A 26 mm gearmotor lies inside a robot arm's tube and drives a worm ahead of it; something has to hold it there. Measured forwards from the motor's face, the case round the worm has a 26 mm bore that runs to 26 mm, where a threaded ring stands. The motor has a 13 mm pilot 2 mm high and three M2.5 threads on a 19 mm circle. The worm's 8 mm tail comes back to within 7 mm of the face. Three M3 screws enter through the tube's wall 8 mm from the face, midway in angle between the motor's screws, and their tips reach a radius of 9.5 mm. The motor's torque reaches 2.3 N m. It must come out for service. Yearly need: 90.

The mount has to be fixed to the motor first and then slid in blind, so its screws must be reached from the front. I make it a turned 6061 ring with a 13 mm bore, which centres on the motor's pilot and clears the worm's tail.

It is 25 mm long and 25.95 mm across. That fills the bore to 1 mm short of the threaded ring, and the long fit keeps the motor's shaft in line with the worm. The M2.5 screws run through 20 mm of it, with their heads sunk in 5 mm pockets at the front.

Three radial holes of 3.1 mm take the tips of the M3 screws, which stand 3.5 mm deep in the ring as pins. At 2.3 N m each tip carries about 70 N. With those screws out and the arm's tube drawn off, motor and mount slide out together.

CAD program (FreeCAD, mm):

```python
"""Motor mount. The tips of the three radial screws pin it.

z = 0 is the middle of the worm; the motor's face is at z = -58, and forwards is +z.
"""

import math

import FreeCAD as App
import Part
from FreeCAD import Vector

FIT = 0.05  # comes off a shaft or spigot that slides in
LEAD = 0.5  # lead-in chamfer
CLEAR = {2: 2.4, 2.5: 2.9, 3: 3.4, 4: 4.5, 5: 5.5}
HEAD_ROOM = {2: 4.2, 2.5: 5.2, 3: 6, 4: 7.5, 5: 9.5}
TUBE_D = 35
SPIGOT_L = 26
JOINT_D = 64
MOUNT_D = 26
MOUNT_BOLT_D = 19
BLOCK_END = JOINT_D / 2
MOUNT_END = BLOCK_END + SPIGOT_L
MOUNT_SCREW = 50


def circle(count, d, start=0):
    angles = [math.radians(start + 360 * k / count) for k in range(count)]
    return [(d / 2 * math.cos(a), d / 2 * math.sin(a)) for a in angles]


def radial(angles, d, z, hole_d, depth):
    hole = Part.makeCylinder(hole_d / 2, depth, Vector(d / 2, 0, z), Vector(-1, 0, 0))
    return [hole.rotated(Vector(0, 0, 0), Vector(0, 0, 1), a) for a in angles]


MOUNT_SCREWS = circle(3, MOUNT_BOLT_D, 60)
THIRDS = (0, 120, 240)


def counterbored(points, z, size, depth, above):
    """A clearance hole under each seat, and room for the head over it."""
    holes = []
    for x, y in points:
        holes.append(Part.makeCylinder(CLEAR[size] / 2, depth, Vector(x, y, z - depth)))
        holes.append(Part.makeCylinder(HEAD_ROOM[size] / 2, above, Vector(x, y, z)))
    return holes


MOUNT_NOSE = BLOCK_END + 1
MOUNT_L = MOUNT_END - MOUNT_NOSE

mount = Part.makeCylinder((MOUNT_D - FIT) / 2, MOUNT_L, Vector(0, 0, -MOUNT_END))
mount = mount.makeChamfer(LEAD, [e for e in mount.Edges if isinstance(e.Curve, Part.Circle)])
mount = mount.cut(Part.makeCylinder(13 / 2, MOUNT_L + 2, Vector(0, 0, -MOUNT_END - 1)))
mount = mount.cut(counterbored(MOUNT_SCREWS, 20 - MOUNT_END, 2.5, 20, 14))
mount = mount.cut(radial(THIRDS, TUBE_D, -MOUNT_SCREW, 3.1, TUBE_D / 2 - 3))

result = mount
Part.show(result)
```
